One piece shall hold both gear trains of a toy truck, so that their centre distances stay true. In mm: x rearward from the middle axle, y from the centre, z from the floor.

On each side:
- motor, 6 diameter, 10 long, shaft up, at (2.47, ±6.62), top z 13.9
- steel pins 0.8x6 at (5.43, ±3.43), (10.3, ±5.4), (15.55, ±5.4) and (20.8, ±5.4); their gears' undersides are at z 14.1, 14.0, 12.8 and 10.9
- a 1.5 axle at x 20.8, z 8, to be held down between y 4 and 6.5

The hull is 22.2 wide inside, floor z 2.6, with a 1.5 dowel at (20.8, 0) up to z 10.8. Screws 1.7 at (-4.3, ±7.2) clamp this part between seats at z 9.4 and a circuit board at z 10.5. A cover at z 16.3 brings 1.5 pegs at (1, 0) and (12.9, 0), 3.8 and 2.2 long.

Gears push with 0.9 N at most. 200,000 yearly.

All eight pins and both motors sit in one ABS moulding, so no assembly error enters between the gears. The pins are pressed into bores of 0.788 mm.

The gears step down to the rear, and the decks follow them at z 13.9, 12.7 and 10.8, each 0.1 to 0.2 mm under its gear. Each motor is pushed up from below into a socket with walls of 1 to 1.2 mm. Only the top 2.5 mm grips in full, at 5.92 mm; below that the bore opens to 6.1 mm and is free of the motor after another 2.6 mm, so pressing stays easy. A half ring above stops the motor's face and leaves the other half open for the first gear.

The dowel's hole, 1.55 mm, fixes the rear, and two ears 1.1 mm thick go under the board's screws. Blocks under the last deck close the axles' bearings with 0.05 mm above the shaft. For the cover, the front peg gets a round hole and the rear one a slot 0.4 mm longer than wide, so the distance between the pegs may vary. Side walls 1.3 mm thick tie the upper two decks together; the last deck hangs from the middle one by a step 1.2 mm thick.

CAD program (CadQuery, mm):

```python
"""Carrier."""

from math import cos, radians, sin, tan
import cadquery as cq

WALL = 1.2
THIN = 1.0
DRAFT = 0.7
PRESS = 0.013  # the motor's interference in ABS, as a share of its diameter; the gear pins have PIN_FIT instead
LEAD = 0.2  # lead-in of small holes and pegs
SIDES = (-1, 1)
CLEAR_D = 1.9
BOSS_D = 3.4
AXLE_X, AXLE_Z = 20.8, 8
END_PLAY = 0.1
PEG_D = 1.5
MODULE = 0.3
MOTOR_TEETH = 9
FIRST_TEETH = 20
PINION_TEETH = 10
WHEEL_TEETH = 25
GEAR_T = 0.9
GEAR_STEP = 1.2
GEAR_PIN_D = 0.8
ROW_Y, FIRST_ANGLE, MOTOR_ANGLE = 5.4, 22, 47
STAGE = MODULE * (PINION_TEETH + WHEEL_TEETH) / 2
FIRST_STAGE = MODULE * (MOTOR_TEETH + FIRST_TEETH) / 2
GEAR_4, GEAR_3, GEAR_2 = [(AXLE_X - k * STAGE, ROW_Y) for k in range(3)]
GEAR_1 = (GEAR_2[0] - STAGE * cos(radians(FIRST_ANGLE)), ROW_Y - STAGE * sin(radians(FIRST_ANGLE)))
MOTOR_AT = (GEAR_1[0] - FIRST_STAGE * cos(radians(MOTOR_ANGLE)), GEAR_1[1] + FIRST_STAGE * sin(radians(MOTOR_ANGLE)))
LEVEL_LOW, LEVEL_MID, LEVEL_TOP = [12.9 + k * GEAR_STEP for k in range(3)]
LAST_PINION_L = 2
SHAFT_Y = 4
SHAFT_SLOT = 1.6
MOTOR_D = 6
CARRIER_Y, CARRIER_T, CARRIER_FOOT, CARRIER_BACK = 10.9, 1.3, 4.5, 18.3
UPPER_DECK = LEVEL_MID - 2 * END_PLAY
LOWER_DECK = UPPER_DECK - GEAR_STEP
SHELF = LEVEL_LOW - LAST_PINION_L - END_PLAY
UPPER_DECK_END, LOWER_DECK_END, SHELF_END, SHELF_Y = 13.3, 16.7, 22.4, 6.5
SOCKET_D, SOCKET_FOOT, SOCKET_GRIP, PIN_BOSS_D = 8.3, 5.5, 2.5, 2.8
LID_Z = LEVEL_TOP + GEAR_T + END_PLAY
LID_T = 1.1
LID_PEGS, LID_PEG_LS = [(1, 0), (12.9, 0)], (3.8, 2.2)  # the long front peg enters first, and places the cover
PEG_FLOORS = [LID_Z - length - 0.3 for length in LID_PEG_LS]
PEG_HOLE, PEG_SLOT = PEG_D - 0.04, 0.4  # the rear peg's hole is a slot, so much longer than wide, and grips it only from the sides
DOWEL_AT = (AXLE_X, 0)
PIN_FIT = 0.012
PIN_PLAY = 0.05
SPINDLES = [
    (GEAR_1, UPPER_DECK, 10.9),
    (GEAR_2, UPPER_DECK, 10.9),
    (GEAR_3, LOWER_DECK, 10.5),
    (GEAR_4, SHELF, 9.4),
]
BOARD_SCREWS = [(-4.3, s * 7.2) for s in SIDES]
EAR_T, EAR_W = 1.1, 4
BOARD_Z = 10.5


def about(middle, size):
    return (middle - size / 2, middle + size / 2)


def both(half):
    return (-half, half)


def mirrored(span, s):
    return tuple(sorted(s * v for v in span))


def sided(point, s):
    return (point[0], s * point[1])


def lean(height, draft=DRAFT):
    return abs(height) * tan(radians(draft))


def block(x, y, z, draft=0):
    """A pad from its root z[0] to its tip z[1], toward which it narrows by the draft."""
    less = lean(z[1] - z[0], draft)
    length, width = x[1] - x[0], y[1] - y[0]
    return (
        cq.Workplane("XY", origin=(sum(x) / 2, sum(y) / 2, z[0]))
        .rect(length, width)
        .workplane(offset=z[1] - z[0])
        .rect(length - 2 * less, width - 2 * less)
        .loft(ruled=True)
    )


def turned(profile, at):
    """Revolves (radius, height) corners about the upright axis at a point."""
    return cq.Workplane("XZ", origin=(*at, 0)).polyline(profile).close().revolve(360, (0, 0, 0), (0, 1, 0))


def post(at, d, z, draft=0):
    """A round boss from its root z[0] to its end z[1]."""
    return turned([(0, z[0]), (d / 2, z[0]), (d / 2 - lean(z[1] - z[0], draft), z[1]), (0, z[1])], at)


def bore(at, d, z, lead=LEAD, draft=0):
    """A hole from its mouth z[0], where it has a lead-in, to z[1]."""
    way = 1 if z[1] > z[0] else -1
    mouth = [(d / 2 + lead, z[0]), (d / 2, z[0] + way * lead)] if lead else [(d / 2, z[0])]
    return turned([(0, z[0]), *mouth, (d / 2 - lean(z[1] - z[0], draft), z[1]), (0, z[1])], at)


def tight(d):
    return round(d * (1 - PRESS), 2)


def make_carrier():
    inner = CARRIER_Y - CARRIER_T
    carrier = cq.Workplane("XY")

    # Side walls and three decks, stepping down to the rear
    for s in SIDES:
        for end in (CARRIER_FOOT, LID_Z):
            carrier = carrier.union(
                block((MOTOR_AT[0], CARRIER_BACK), mirrored((inner, CARRIER_Y), s), (LOWER_DECK, end), DRAFT)
            )
    carrier = (
        carrier
        .union(block((MOTOR_AT[0], UPPER_DECK_END), both(inner + 0.3), (LOWER_DECK, UPPER_DECK)))
        .union(block((LID_PEGS[0][0] - BOSS_D / 2 - 0.2, MOTOR_AT[0] + 1), both(MOTOR_AT[1]), (LOWER_DECK, UPPER_DECK), DRAFT))
        .union(block((UPPER_DECK_END - WALL, LOWER_DECK_END), both(inner + 0.3), (LOWER_DECK - WALL, LOWER_DECK)))
        .union(block((LOWER_DECK_END - WALL, LOWER_DECK_END), both(SHELF_Y), (SHELF, LOWER_DECK)))
        .union(block((LOWER_DECK_END - WALL, SHELF_END), both(SHELF_Y), (SHELF - WALL, SHELF)))
    )
    for at in LID_PEGS:
        carrier = carrier.union(post(at, BOSS_D + 0.2, (LOWER_DECK, LID_Z), DRAFT))
    carrier = carrier.union(post(LID_PEGS[0], BOSS_D, (LOWER_DECK, PEG_FLOORS[0] - THIN), DRAFT))
    carrier = carrier.cut(bore(LID_PEGS[0], PEG_HOLE, (LID_Z, PEG_FLOORS[0]), draft=DRAFT))
    depth = LID_Z - PEG_FLOORS[1]
    mouth_w, floor_w = PEG_HOLE + 2 * LEAD, PEG_HOLE - 2 * lean(depth - LEAD)
    peg_slot = (
        cq.Workplane("XY", origin=(*LID_PEGS[1], LID_Z))
        .slot2D(PEG_SLOT + mouth_w, mouth_w)
        .workplane(offset=-LEAD)
        .slot2D(PEG_SLOT + PEG_HOLE, PEG_HOLE)
        .workplane(offset=LEAD - depth)
        .slot2D(PEG_SLOT + floor_w, floor_w)
        .loft(ruled=True)
    )
    carrier = carrier.cut(peg_slot).cut(bore(DOWEL_AT, PEG_D + PIN_PLAY, (SHELF - WALL, SHELF)))

    for s in SIDES:
        motor = sided(MOTOR_AT, s)
        # Cap of the half shaft's inner bearing
        carrier = carrier.union(
            block(
                (AXLE_X - (SHELF_END - AXLE_X), SHELF_END),
                mirrored((SHAFT_Y - 0.2, SHELF_Y), s),
                (SHELF, AXLE_Z + SHAFT_SLOT / 2),
            )
        )
        # Motor socket, ear and pin bosses
        for end in (SOCKET_FOOT, UPPER_DECK):
            carrier = carrier.union(post(motor, SOCKET_D, (LOWER_DECK, end), DRAFT))
        x, y = BOARD_SCREWS[s > 0]
        carrier = (
            carrier
            .union(post((x, y), EAR_W, (BOARD_Z, BOARD_Z - EAR_T)))
            .union(block((x, MOTOR_AT[0]), about(y, EAR_W), (BOARD_Z, BOARD_Z - EAR_T)))
            .union(block((MOTOR_AT[0] - SOCKET_D / 2 - 0.1, MOTOR_AT[0]), about(y, EAR_W), (BOARD_Z, UPPER_DECK), DRAFT))
            .cut(bore((x, y), CLEAR_D, (BOARD_Z, BOARD_Z - EAR_T), lead=0))
        )
        for at, deck, foot in SPINDLES:
            if at is not GEAR_4:
                boss_d = PIN_BOSS_D - 0.6 * (at is GEAR_3)
                carrier = carrier.union(post(sided(at, s), boss_d, (deck - THIN / 2, foot - THIN), DRAFT))
            carrier = carrier.cut(bore(sided(at, s), GEAR_PIN_D - PIN_FIT, (deck, foot), 0.1))
        grip = UPPER_DECK - SOCKET_GRIP
        socket = [
            (0, SOCKET_FOOT),
            (MOTOR_D / 2 + 0.05, SOCKET_FOOT),
            (tight(MOTOR_D) / 2, grip),
            (tight(MOTOR_D) / 2, UPPER_DECK),
            (0, UPPER_DECK),
        ]
        carrier = carrier.cut(turned(socket, motor))
        # Half ring that the motor's face stops on
        outer_r, inner_r = SOCKET_D / 2 - 0.2, MOTOR_D / 2 - THIN
        half_ring = (
            cq.Workplane("XY")
            .transformed(offset=(*motor, UPPER_DECK), rotate=(0, 0, -s * MOTOR_ANGLE))
            .moveTo(0, outer_r)
            .threePointArc((-outer_r, 0), (0, -outer_r))
            .lineTo(0, -inner_r)
            .threePointArc((-inner_r, 0), (0, inner_r))
            .close()
            .extrude(LID_T)
        )
        carrier = carrier.union(half_ring)
    return carrier


result = make_carrier()
```
